We need the end cover of a robot's elbow joint. It protects a circuit board and finishes the arm's shape.

- Datum: where the tilted seam crosses the joint's axis. The seam rises 28 mm over the 58 mm to the housing's high side.
- The housing is 116 mm across up to 14.5 mm below the datum, then curves inward with a 200 mm radius. The cover continues that line. The housing's wall is 4 mm.
- A 1 mm gasket on the rim is to be squeezed to 0.8 mm.
- Three pillars with M3 threads end 35.6 mm above the datum, on a 70 mm circle. One stands a quarter turn anticlockwise of the high side, seen from outside.
- The board is 92 mm across, with its top at 15.6 mm. Leads within 32 mm of the axis rise to 43.7 mm. Others go round the board's edge. Beside the board they reach 50.5 mm from the axis, and they lean in to 47.6 mm as they rise to 40.7 mm; they lie 52, 150, 180 and 284 to 292 degrees anticlockwise of the high side, seen from outside. Two more go down through a notch in the board's edge, at 42 degrees; there they stay within 46 mm of the axis, and they rise to 21.6 mm.
- It must locate itself, come off for service, and stand knocks by hand.
- Need: 100 a year for several years, all alike.

The cover has a double curve, thin walls and inside features, and is wanted alike for years. Moulded ABS fits: it is tough and needs no paint. The mould parts along the rim. At 100 a year its tool is a real cost, but thermoforming couldn't make the inside.

The wall is 2.5 mm, with 0.75 degrees of draft. The flat end lies 47 mm above the datum, so its inside clears the leads by 0.8 mm. A round badge, 56 mm across, stands out by 1 mm.

Three bosses reach down 8.9 mm to the pillars. M3 screws sit deep in them and draw the cover onto the gasket, so the skin shows only three small holes.

Four ribs inside the wall, 1 mm thick at their tips, run past the rim as tongues: 4 mm on the low side and 3 mm on the high side. They enter the housing with 0.85 to 1.1 mm of play, so the cover can still shift by up to 1.5 mm. That brings the screws near their threads; a nudge by hand lets them catch, and their 3.4 mm holes then centre the cover to 0.2 mm.

The ribs have only 0.25 degrees of draft a side, so they stay under 1.5 mm, or 60% of the wall, until they fade into it. With 1.2 mm at the tip and the wall's 0.75 degrees, the two on the low side would grow to 2.6 mm. That is more than the wall itself, and sink marks could show in the skin. So little draft needs polished faces: the mould's slots for the ribs are polished lengthwise, so that the cover lets go of them.

CAD program (CadQuery, mm):

```python
"""Elbow cap. z runs outward along the joint's axis, and the high side faces +x. The brief's datum lies at z = 108."""

import math
import cadquery as cq

# One size of joint, and the stations along its axis that follow from it.
R, WALL, KNEE, TIP, LENGTH, SLANT = 116 / 2, 4, 112, 50, 155, (108, 28)
PCD, BADGE = 70, 1
HOUSING_FLANGE = 4
STANDOFFS = (15, 20)
BOARD_T = 1.6
STANDOFF_ANGLE = 90
BODY_END, WINDING, STACK, BEARING_T, BRAKE_T = 48, 5.5, 18, 7, 13
STACK_END = BODY_END + 2 + WINDING + STACK
CAN_END = STACK_END + WINDING + 2 + BEARING_T + 2
BRAKE_END = CAN_END + BRAKE_T
BOARD_Z = BRAKE_END + HOUSING_FLANGE + STANDOFFS[0]

CAP_WALL, CAP_DRAFT = 2.5, math.tan(math.radians(0.75))
CAP_GAP = 0.8
CAP_RIBS, CAP_RIB, TONGUE_L, TONGUE_PLAY = (45, 135, 225, 315), (2.5, 1), 4, 0.7  # ribs whose ends reach into the housing and bring the cap near its place
RIB_DRAFT = math.tan(math.radians(0.25))  # less than the wall's, against sink marks; the mould is polished there
CLEAR = {3: 3.4}


def polar(r, angle, z=0):
    return cq.Vector(r * math.cos(math.radians(angle)), r * math.sin(math.radians(angle)), z)


def bolt_circle(d, count, z, start):
    """Evenly spaced points; the first lies at start."""
    return [polar(d / 2, start + 360 * k / count, z) for k in range(count)]


def corner_of(before, at, after, size):
    """Start, middle and end of a corner that is rounded."""
    a, b = (before - at).normalized(), (after - at).normalized()
    half = math.acos(a.dot(b)) / 2
    run = size / math.tan(half)
    return at + a * run, at + (a + b).normalized() * (size / math.sin(half) - size), at + b * run


def turned(profile, at=(0, 0, 0)):
    """A section of (radius, height) or (radius, height, rounding) points, revolved about the upright axis through at."""
    spots = [cq.Vector(p[0], p[1], 0) for p in profile]
    outline = cq.Workplane("XZ", origin=at).moveTo(spots[0].x, spots[0].y)
    for k in range(1, len(profile)):
        if len(profile[k]) > 2:
            start, middle, end = corner_of(spots[k - 1], spots[k], spots[k + 1], profile[k][2])
            outline = outline.lineTo(start.x, start.y).threePointArc((middle.x, middle.y), (end.x, end.y))
        else:
            outline = outline.lineTo(spots[k].x, spots[k].y)
    return outline.close().revolve(360, (0, 0), (0, 1))


def cap_body(inset):
    """The outside of a cap with its round badge, or the room that far inside it."""
    start, top, badge = SLANT[0] - SLANT[1] - 1, LENGTH - inset, PCD / 2 - 7 - inset
    return turned([
        (0, start),
        (R - inset, start),
        (R - inset - CAP_DRAFT * (KNEE - start), KNEE, 200 - inset),
        (TIP - inset, top, max(7 - inset, 2)),
        (badge, top),
        (badge - 0.5, top + BADGE),
        (0, top + BADGE),
    ])


def above_seam():
    """The space above the seam between housing and cap, which is highest toward +x."""
    seam = cq.Plane(origin=(0, 0, SLANT[0]), xDir=(R, 0, SLANT[1]), normal=(-SLANT[1], 0, R))
    return cq.Workplane(seam).workplane(offset=CAP_GAP).rect(300, 300).extrude(200)


def cap_rib(angle):
    """A drafted blade inside a cap's wall, and the tongue for the housing's bore, its end trimmed by a cone."""
    deep, thick = CAP_RIB
    rim = SLANT[0] + SLANT[1] * polar(R - WALL, angle).x / R
    r = R - WALL - TONGUE_PLAY - (R - TIP) * max(rim - KNEE, 0) / (LENGTH - WALL - KNEE)
    end = rim - TONGUE_L
    more = RIB_DRAFT * (LENGTH - end)
    blade = (
        cq.Workplane(cq.Plane(origin=(0, 0, end), xDir=polar(1, angle), normal=(0, 0, 1)))
        .moveTo(r - deep, 0)
        .rect(R - r + deep, thick, centered=(False, True))
        .workplane(offset=LENGTH - end)
        .moveTo(r - deep - more, 0)
        .rect(R - r + deep + more, thick + 2 * more, centered=(False, True))
        .loft(ruled=True)
    )
    cone = turned([(0, end), (r - 0.6, end), (r + 0.3, rim + TONGUE_L), (0, rim + TONGUE_L)])
    return blade, blade.intersect(cone)


def cap_boss(at):
    high = LENGTH - CAP_WALL - at.z
    root = 5 + CAP_DRAFT * high
    return turned([(0, 0), (5, 0), (root, high + 0.02, 1), (root + 1.2, high + 0.02), (root + 1.2, high + 1), (0, high + 1)], at)


def screw_hole(at):
    r = CLEAR[3] / 2
    return turned([(0, 0), (r, 0), (r, CAP_WALL), (3.3, CAP_WALL, 0.5), (3.3 + CAP_DRAFT * LENGTH, LENGTH), (0, LENGTH)], at)


def cap():
    """The slanted cover of a joint. Four tongues bring it near its place in the housing, and three screws, deep in its bosses, centre it and draw it onto the gasket."""
    ribs = [cap_rib(angle) for angle in CAP_RIBS]
    room = cap_body(CAP_WALL)
    for blade, _ in ribs:
        room = room.cut(blade)
    part = cap_body(0).cut(room).intersect(above_seam())
    for _, tongue in ribs:
        part = part.union(tongue)
    for p in bolt_circle(PCD, 3, BOARD_Z + BOARD_T + STANDOFFS[1], STANDOFF_ANGLE):
        part = part.union(cap_boss(p)).cut(screw_hole(p))
    return part


result = cap()
```
